Design the lid that goes on last over a servo motor's power wiring. Heights start at the housing's flat seat, y runs rearward from the lid's front face, x from its centre.

Four studs, 4.2 mm across and 2 mm high with M2 threads 3.8 mm deep, stand at x ±12.5, y 6.7 and 17.8. The 1 mm gasket round them must end up 0.8 mm thick. The wire window ends at y 17.5; a seam crosses at y 20.2. An earth screw reaches height 6.8 at x -6.3, y 10.5.

The lead leaves forward at height 5.9. Its rubber grommet stands on the gasket and has an arched neck 12.9 mm wide, 1.8 mm long and 5.4 mm in crown radius, then a block 16.4 x 2.8 x 11.1 mm high, chamfered 0.8 mm on top. It must hold a 100 N pull.

Stay under height 20. IP65, 85 °C, 100,000 a year.

Since it closes over finished wiring, the lid is an open-bottomed box: 30.8 x 22.2 mm, 12.4 mm high, with 1.6 mm walls. I mould it in flame-retardant glass-filled PBT, in two halves without slides.

Sockets 1.2 mm deep sit on the 2 mm studs, which sets the gasket at 0.8 mm however hard the screws are turned. The screws sit in side recesses 6.2 mm up the lid, so an M2 x 8 has 3 mm of thread. The columns under them also divide the wire room from the screws. A rib 1 mm wide presses the gasket between window and seam.

The front wall has a notch that rides down over the grommet's neck and is 0.3 mm smaller in radius, so it squeezes the rubber. The grommet's block stays behind the wall. A pull of 100 N bears on about 70 mm² there, or 1.4 MPa. The roof presses the block down by its spare 0.3 mm.

CAD program (CadQuery, mm):

```python
"""Power outlet. A lid that goes on last, over the finished wiring. It stands on z = 0, which is 0.8 mm above the housing's seat; y is the distance behind the motor's mounting face, and the lid's front face is at y = 28.8."""

import math
import cadquery as cq

LEAD_IN, EDGE, ROOT_R = 0.5, 0.3, 0.6  # radius of the roof's outer edges, and overrun of the notch's cut; depth of the dimple; radius of the room's inside corners
SEAT_Y = 29.4
PLAY = 0.1
CLEAR = {2: 2.4, 2.5: 2.9, 3: 3.4}  # clearance holes, ISO 273
BOSS_DRAFT = 3
MOULD_DRAFT = 1
BOX_W, BOX_FRONT_Z, BOX_REAR_Z, BOX_H, BOX_WALL, BOX_R = 30.8, 28.8, 51, 12.4, 1.6, 1
BOX_EAVE, BOX_ROOF_W, BOX_ROOF_Z, BOX_REAR_EAVE = 7.2, 25, 42.5, 6.4
BOX_SCREW_X, BOX_SCREW_Z, BOX_SCREW_SEAT, BOX_NOTCH_W = 12.5, (35.5, 46.6), 6.2, 5
ARCH_A = 18
DIMPLE_D, DIMPLE_Z = 2, 33.5  # in the roof
GASKET_SET = 0.8
STUD_D = 4.2
STUD_H = 2
DAM_Z, DAM_T = 47.4, 1  # a rib that presses the gasket between the window and the bracket's seam
BOX_Y = SEAT_Y + GASKET_SET
GATE_W = 12.6
GATE_R = 5.1
SLEEVE_Y = 35.3
SLEEVE_H = SLEEVE_Y - BOX_Y


def polar(radius, degrees):
    return radius * math.cos(math.radians(degrees)), radius * math.sin(math.radians(degrees))


BOX_SCREWS = [(side * BOX_SCREW_X, z) for z in BOX_SCREW_Z for side in (1, -1)]


def box_plan(inset):
    return (
        cq.Sketch()
        .rect(BOX_W - 2 * inset, BOX_REAR_Z - BOX_FRONT_Z - 2 * inset)
        .vertices()
        .fillet(BOX_R)
    )


def box_body(inset):
    """The power outlet's hipped shape; with an inset, the room inside it."""
    hip, back = (BOX_H - BOX_EAVE, 0, (BOX_W - BOX_ROOF_W) / 2), (0, BOX_H - BOX_REAR_EAVE, BOX_REAR_Z - BOX_ROOF_Z)
    slopes = [
        cq.Plane((side * BOX_ROOF_W / 2, 0, BOX_H), xDir=(0, 1, 0), normal=(side * hip[0], 0, hip[2]))
        for side in (1, -1)
    ]
    slopes.append(cq.Plane((0, BOX_ROOF_Z, BOX_H), xDir=(1, 0, 0), normal=back))
    body = (
        cq.Workplane("XY", origin=(0, (BOX_FRONT_Z + BOX_REAR_Z) / 2, 0))
        .placeSketch(box_plan(inset))
        .extrude(BOX_H - inset, taper=MOULD_DRAFT)
    )
    for slope in slopes:
        body = body.cut(cq.Workplane(slope).workplane(offset=-inset).rect(150, 150).extrude(50))
    return body


def box_notches(z, grow):
    """Recesses for the outlet's screws: the front pair open to the side, the rear pair to side and rear."""
    r = BOX_NOTCH_W / 2 + grow
    sketch = cq.Sketch()
    for y, long in zip(BOX_SCREW_Z, (2 * r, 4 * r)):
        centres = [(side * (BOX_SCREW_X + r), y - r + long / 2) for side in (1, -1)]
        sketch = sketch.push(centres).rect(4 * r, long).reset()
    sketch = sketch.vertices().fillet(r - BOX_R).reset()
    return cq.Workplane("XY", origin=(0, 0, z)).placeSketch(sketch).extrude(BOX_H, taper=-MOULD_DRAFT)


def arch_outline(y, wide, radius, foot):
    """An arch round the sleeve, which stands at the height foot."""
    x, z = polar(radius, ARCH_A)
    return (
        cq.Workplane("XZ", origin=(0, y, 0))
        .moveTo(x, SLEEVE_H + z)
        .threePointArc((0, SLEEVE_H + radius), (-x, SLEEVE_H + z))
        .lineTo(-wide / 2, 0)
        .lineTo(-wide / 2, foot)
        .lineTo(wide / 2, foot)
        .lineTo(wide / 2, 0)
        .close()
    )


def box_room():
    """The room for the wires, between four screw columns"""
    dam = cq.Workplane("XY").center(0, DAM_Z).rect(BOX_W, DAM_T).extrude(BOX_H, taper=-MOULD_DRAFT)
    return (
        box_body(BOX_WALL)
        .faces(">Z")
        .edges()
        .fillet(ROOT_R)
        .cut(box_notches(0, BOX_R))
        .cut(dam)
    )


def stud_sockets():
    """They take the housing's studs"""
    return (
        cq.Workplane("XY")
        .pushPoints(BOX_SCREWS)
        .circle(STUD_D / 2 + PLAY)
        .extrude(STUD_H - GASKET_SET, taper=BOSS_DRAFT)
    )


def box_gate():
    """The notch for the grommet's neck"""
    return arch_outline(BOX_FRONT_Z - LEAD_IN, GATE_W, GATE_R, -1).extrude(-(BOX_WALL + 2 * LEAD_IN))


outlet = box_body(0).faces(">Z").edges().fillet(LEAD_IN)
outlet = outlet.cut(box_notches(BOX_SCREW_SEAT, 0))
outlet = outlet.cut(
    cq.Workplane(obj=cq.Solid.makeCone(DIMPLE_D / 2 - PLAY, DIMPLE_D / 2, EDGE, pnt=cq.Vector(0, DIMPLE_Z, BOX_H - EDGE)))
)
for hollow in (box_room(), stud_sockets(), box_gate()):
    outlet = outlet.cut(hollow)
outlet = outlet.cut(cq.Workplane("XY").pushPoints(BOX_SCREWS).circle(CLEAR[2] / 2).extrude(BOX_H))

result = outlet
```
